A small depth camera looks out through the front wall of a mobile robot to guide it onto its charger. Please design what holds it.

Take as datum the point on the deck's top face, on the centreline, directly below the camera's back face. The camera is 90 wide, 25 high and 25 deep, and weighs 72 g. Its centre is 84.7 mm up. It has two M3 threads in its back, 45 mm apart on the horizontal centreline, 5 mm deep, and a USB socket in one end. The wall's inner face is 26 mm ahead of the datum. The deck offers two M4 studs, 16 mm behind the datum and 22 mm either side of centre.

The robot brakes at 2 m/s², and the view should not shift. Dry indoor space. 100 a year.

An angle does this: an upright face behind the camera and a foot on the studs. One laser-cut blank with one bend gives both, in 5052 aluminium, 1.9 mm thick, which folds without cracking and needs no paint indoors.

The foot turns backwards, because the studs are behind the camera and the wall is only 1 mm in front of it. It reaches 23.8 mm from the camera's back face and has two 4.5 mm holes, whose play lets the camera be squared up before tightening.

The bracket is 64 mm wide: enough for screws 45 mm apart, yet short of the camera's 90 mm, so the USB socket at its end stays free. The upright stops 12 mm above the screw line, just below the camera's top edge.

Braking puts 0.072 × 2 = 0.14 N on it. Over 85 mm of height that bends the sheet by about 0.01 mm. The free corners are rounded to 4 mm for the hands that fit it.

The part in FreeCAD (millimetres):

```python
"""Camera bracket, drawn where it stands in the robot: the origin is on the floor below the robot's middle, the front faces -x and z is up.
The brief's datum is at x = -329.82, y = 0, z = 330.28."""

from math import radians, sin, tan
import FreeCAD as App
import Part
from FreeCAD import Vector

T12 = 2.66
T13 = 2.28
T14 = 1.9
T16 = 1.52
SIDES = (-1, 1)
CLEAR = {3: 3.4, 4: 4.5, 5: 5.5, 6: 6.6, 8: 9}
DECK_Z = 328
DECK_TOP = DECK_Z + T13
LID_L = 722
LID_T, LID_GAP = T12, 1
WALL_X = LID_L / 2 - LID_T - LID_GAP
LOWER_Z = 415
CAMERA = (90, 25, 25)
CAMERA_PITCH = 45

DOCK_CAMERA = Vector(-(WALL_X - T16 - 1 - CAMERA[2]), 0, LOWER_Z)
CAMERA_SCREWS = [DOCK_CAMERA + Vector(0, s * CAMERA_PITCH / 2, 0) for s in SIDES]
BRACKET_NUTS = [Vector(DOCK_CAMERA.x + 16, s * 22, DECK_TOP + T14) for s in SIDES]


def holes(places, d, depth, direction):
    return [Part.makeCylinder(d / 2, depth, place, direction) for place in places]


def setback(t, angle=90):
    """From the outside corner of a bend to where its radius starts."""
    return 2 * t * tan(radians(abs(angle) / 2))


WIDTH = 64
FLANGE = 20
CORNER_R = 4

front = DOCK_CAMERA.x
top = LOWER_Z + 12
pivot = Vector(front + setback(T14), -WIDTH / 2, DECK_TOP + setback(T14))
end = pivot.x + FLANGE


def point(x, z):
    return Vector(x, -WIDTH / 2, z)


def bend(radius):
    """The quarter arc from the wall to the flange."""
    diagonal = radius * sin(radians(45))
    return Part.Arc(
        point(pivot.x - radius, pivot.z),
        point(pivot.x - diagonal, pivot.z - diagonal),
        point(pivot.x, pivot.z - radius),
    ).toShape()


# Side profile: the wall, the bend and the flange
outside = [point(pivot.x, DECK_TOP), point(end, DECK_TOP), point(end, DECK_TOP + T14), point(pivot.x, DECK_TOP + T14)]
wall = [point(front + T14, pivot.z), point(front + T14, top), point(front, top), point(front, pivot.z)]
profile = Part.Wire([
    bend(2 * T14),
    *Part.makePolygon(outside).Edges,
    bend(T14),
    *Part.makePolygon(wall).Edges,
])
bracket = Part.Face(profile).extrude(Vector(0, WIDTH, 0))

# The free corners of the wall and the flange are the edges as long as the sheet is thick
corners = [e for e in bracket.Edges if abs(e.Length - T14) < 1e-4]
bracket = bracket.makeFillet(CORNER_R, corners)

bracket = bracket.cut(
    holes(CAMERA_SCREWS, CLEAR[3], T14, Vector(1, 0, 0))
    + holes(BRACKET_NUTS, CLEAR[4], T14, Vector(0, 0, -1))
)

result = bracket
Part.show(result)
```
